Round a drone's finned heat sink goes a cover that shields its sides and shelters the fins from above between x 6 and 46, while air still passes along them. Measured from the centre of the tray it stands on, the heat sink is 120 x 51 mm up to a height of 18.7, with a field of fins 116 x 47.4 mm rising to 26.5 and, under the shelter, 29; the propeller sweeps past at 48. M3 screws go down at x -37 and 32, y ±33, each through a metal spacer 4.5 mm across and 7 long, the place is wet and runs from -30 to 50 °C, and 1,500 a year are needed.

Skirt, hood and lugs in one thin shell call for injection moulding, in PA6-GF30, which stays stiff near a warm heat sink. The wall is 1.8 mm, and 1° of draft lets the shell leave the core.

The skirt is 125.4 x 56 mm and ends in a rim at 20.9, whose 117.4 x 48.4 mm window lets the fins stand through. The hood rises to 31.3, which leaves 0.5 mm over the fins and some 17 mm to the propeller, and both its ends are open for the air. The mould's halves meet in the window and at these ends, so no slides are needed.

The lugs are 7 mm high, like the spacers, and bored 4.7 mm to take them. The screws clamp metal, and the nylon can't creep and loosen them.

The part in build123d (millimetres):

```python
"""Controller cover.

The origin is the middle of the tray's underside, so heights are 2 more here than from the tray's top.
LUG_XS and ESC_X, the tray's centre, are measured from the motor's axis.
"""

from build123d import *

SPACER = (3.2, 4.5, 7)  # M3 spacer: it takes a screw's force through foam or plastic
LUG_XS = (-162, -93)
LUG_Y = 33
LUG_R = 3.8
ESC_X = -125
TRAY_T = 2
COVER_L, COVER_W, COVER_WALL, COVER_H, COVER_CORNER = 125.4, 56, 1.8, 22.9, 2.5
HOOD_SPAN, HOOD_H, HOOD_RAKE = (6, 46), 33.3, (0.7, 2.5)
COVER_WINDOW = (117.4, 48.4)
COVER_LUG_H, COVER_LUG_BORE, COVER_BAND, COVER_RIB = SPACER[2], SPACER[1] + 0.2, 1, (3, 1.5)
DRAFT = 1
BOTTOM = (Align.CENTER, Align.CENTER, Align.MIN)
COVER_LUGS = [(x - ESC_X, side * LUG_Y) for x in LUG_XS for side in (-1, 1)]
COVER_SOLE = Plane.XY.offset(TRAY_T)


def lug_bars():
    with BuildSketch() as bars:
        with Locations([(x - ESC_X, 0) for x in LUG_XS]):
            SlotCenterToCenter(2 * LUG_Y, 2 * LUG_R, rotation=90)
    return bars.sketch


def cover_body(wall):
    """The skirt and the hood; with a wall, the room under them, open at both ends of the hood."""
    with BuildPart() as body:
        with BuildSketch(COVER_SOLE):
            RectangleRounded(COVER_L - 2 * wall, COVER_W - 2 * wall, max(COVER_CORNER - wall, 1.2))
        extrude(amount=HOOD_H - TRAY_T - wall, taper=DRAFT)
        rise = (HOOD_H - COVER_H + wall) / (HOOD_H - COVER_H)
        with BuildSketch(Plane.XZ):
            for end, way, rake in zip(HOOD_SPAN, (-1, 1), HOOD_RAKE):
                Polygon(*((end, HOOD_H), (end + way * rake * rise, COVER_H - wall), (way * COVER_L, COVER_H - wall), (way * COVER_L, HOOD_H))[::way], align=None)
        extrude(amount=COVER_W, both=True, mode=Mode.SUBTRACT)
    return body.part


with BuildPart() as cover:
    add(cover_body(0))
    with BuildSketch(COVER_SOLE):  # the band between the lugs
        with Locations((sum(LUG_XS) / 2 - ESC_X, 0)):
            Rectangle(LUG_XS[1] - LUG_XS[0], COVER_W + 2 * COVER_BAND)
    extrude(amount=COVER_LUG_H - 0.5, taper=DRAFT)
    with BuildSketch(COVER_SOLE):
        add(lug_bars())
    extrude(amount=COVER_LUG_H, taper=DRAFT)
    with BuildSketch(COVER_SOLE):  # ribs at the rear corners
        with Locations((-COVER_L / 2 - 0.3, 0)):
            RectangleRounded(COVER_RIB[0] + 0.3, COVER_W + 2 * COVER_RIB[1], 1, align=(Align.MIN, Align.CENTER))
    extrude(amount=COVER_H - TRAY_T, taper=DRAFT)
    add(cover_body(COVER_WALL), mode=Mode.SUBTRACT)
    with BuildSketch(Plane.XY.offset(COVER_H - COVER_WALL - 0.1)):  # the fins stand through its rim
        RectangleRounded(*COVER_WINDOW, 0.5)
    extrude(amount=COVER_WALL + 1, taper=-DRAFT, mode=Mode.SUBTRACT)
    with Locations([(x, y, TRAY_T) for x, y in COVER_LUGS]):
        Cylinder(COVER_LUG_BORE / 2, COVER_LUG_H, align=BOTTOM, mode=Mode.SUBTRACT)

result = cover.part
```
